A toy car's mist exhaust draws on a small water tank, which must hold at least 10 ml, stay tight, and carry an atomiser disc in its silicone seal; 100,000 are needed a year. With the pod's axle as datum, ribs in the pod support the tank's floor 15.8 mm below it and hold its sides 32.2 mm apart and its front 20.1 mm ahead, while a welded lid closes it 4 mm above. The seal, 19 mm across and 3 mm thick with two ears that rest 5.5 mm above its centre, sits on the rear wall 17 mm behind the axle and 6 mm below it, where a cotton wick 7 mm across and 37 mm long must reach it from the water, and a nozzle presses on it from behind with 2.2 x 6.5 mm screws 13.2 mm to each side, its flange 5.6 mm from the wall.

Water, an ultrasonic weld and small screws all suit ABS, and a box open at the top moulds simply.

- Outside it is 32 x 37 x 19.8 mm, with walls of 1.3 mm. Inside, 29.4 × 34.4 × 18.5 mm makes 18.7 ml, so the wick's 1 ml or so and an air space still leave well over 10 ml.
- The seal lies in a round seat of 19.2 mm between two cheeks, which stand 3.5 mm off the wall. The cheeks are cut off at 5.5 mm for the seal's ears, so the seal can't turn.
- A 7 mm hole lets the wick through to the disc. A rib toward the front carries its far end, 5 mm above the floor, so about 5 ml stays behind while the tank is level.
- The two screw bosses stand 5.6 mm out, and their pilots stop at the wall, so the screws can't let water out.
- One slide forms seat and bosses; the rest draws straight.

The model, in FreeCAD:

```python
"""Tank."""

import math
import FreeCAD as App
import Part
from FreeCAD import Vector

DRAFT, LEAST_DRAFT = 1, 0.6
RIB = 1.1
SMALL_PILOT = 1.8
SMALL_BOSS = 4.6
TANK, TANK_WALL = (16, -17, 20, -15.8, 4), 1.3  # half width, tail, head, floor, rim
DISC_Z = -6
SEAL_D = 19
SEAL_T = 3
WICK_D = 7
WICK_L = 37
NOZZLE_SCREW_X = 13.2
NOZZLE_STAND = 5.6
CHEEK_TOP = 5.5


def tan(angle):
    return math.tan(math.radians(angle))


def post(x, y, root, tip, d, draft=DRAFT):
    """A boss, peg or cored hole along z: d across at its tip, wider toward its root."""
    height = abs(tip - root)
    base, way = Vector(x, y, root), Vector(0, 0, tip - root)
    if not draft:
        return Part.makeCylinder(d / 2, height, base, way)
    return Part.makeCone(d / 2 + height * tan(draft), d / 2, height, base, way)


def bore(x, y, mouth, end, d):
    """A cored hole or a journal along z: d across at its mouth or root, with the least draft."""
    return post(x, y, mouth, end, d - 2 * abs(end - mouth) * tan(LEAST_DRAFT), LEAST_DRAFT)


def pad(x0, x1, y0, y1, root, tip, r=0.0, draft=DRAFT):
    """A rib, block or pocket along z: x0 to x1 by y0 to y1 at its tip, wider toward its root."""
    grow = abs(tip - root) * tan(draft)
    return Part.makeLoft([rectangle(x0 - more, x1 + more, y0 - more, y1 + more, z, r and r + more) for z, more in ((root, grow), (tip, 0))], True, True)


def rectangle(x0, x1, y0, y1, z, r=0.0):
    if not r:
        return Part.makePolygon([Vector(x, y, z) for x, y in ((x0, y0), (x1, y0), (x1, y1), (x0, y1), (x0, y0))])
    centres = [(x1 - r, y1 - r), (x0 + r, y1 - r), (x0 + r, y0 + r), (x1 - r, y0 + r)]
    arcs = [Part.makeCircle(r, Vector(x, y, z), Vector(0, 0, 1), 90 * i, 90 * i + 90) for i, (x, y) in enumerate(centres)]
    edges = []
    for arc, following in zip(arcs, arcs[1:] + arcs[:1]):
        edges += [arc, Part.makeLine(arc.valueAt(arc.LastParameter), following.valueAt(following.FirstParameter))]
    return Part.Wire(edges)


DISC = App.Placement(Vector(0, TANK[1], DISC_Z), App.Rotation(Vector(1, 0, 0), 90))  # on the tank's tail wall, facing aft


def on_disc(shape):
    return shape.transformed(DISC.toMatrix())


def tank_wall(less, root, tip):
    half, tail, head, _, _ = TANK
    return pad(-half + less, half - less, tail + less, head - less, root, tip, max(2 - less, 0.4), 0.5)


half, _, _, floor, rim = TANK
tank = tank_wall(0, rim, floor)
cheeks = post(0, 0, -0.5, SEAL_T + 0.5, SEAL_D + 2.4).common(pad(-half, half, -8, CHEEK_TOP, -1, SEAL_T + 1))
tank = tank.fuse(on_disc(cheeks))
tank = tank.fuse(on_disc(pad(-NOZZLE_SCREW_X, NOZZLE_SCREW_X, -1.8, 1.8, -0.5, SEAL_T + 0.5)))  # these hold the disc's seal
for way in (1, -1):
    tank = tank.fuse(on_disc(post(way * NOZZLE_SCREW_X, 0, -1, NOZZLE_STAND, SMALL_BOSS)))
tank = tank.cut(tank_wall(TANK_WALL, rim + 1, floor + TANK_WALL))
tank = tank.fuse(pad(-5.5, 5.5, 10, 10 + RIB, floor + 1, DISC_Z, draft=0.5))  # carries the wick's end
tank = tank.cut(on_disc(post(0, 0, 0, SEAL_T + 1, SEAL_D + 0.2, 0)))
tank = tank.cut(on_disc(post(0, 0, 1, -WICK_L + 4, WICK_D, 0)))
for way in (1, -1):
    tank = tank.cut(on_disc(bore(way * NOZZLE_SCREW_X, 0, NOZZLE_STAND, 0, SMALL_PILOT)))

result = tank.removeSplitter()
Part.show(result)
```
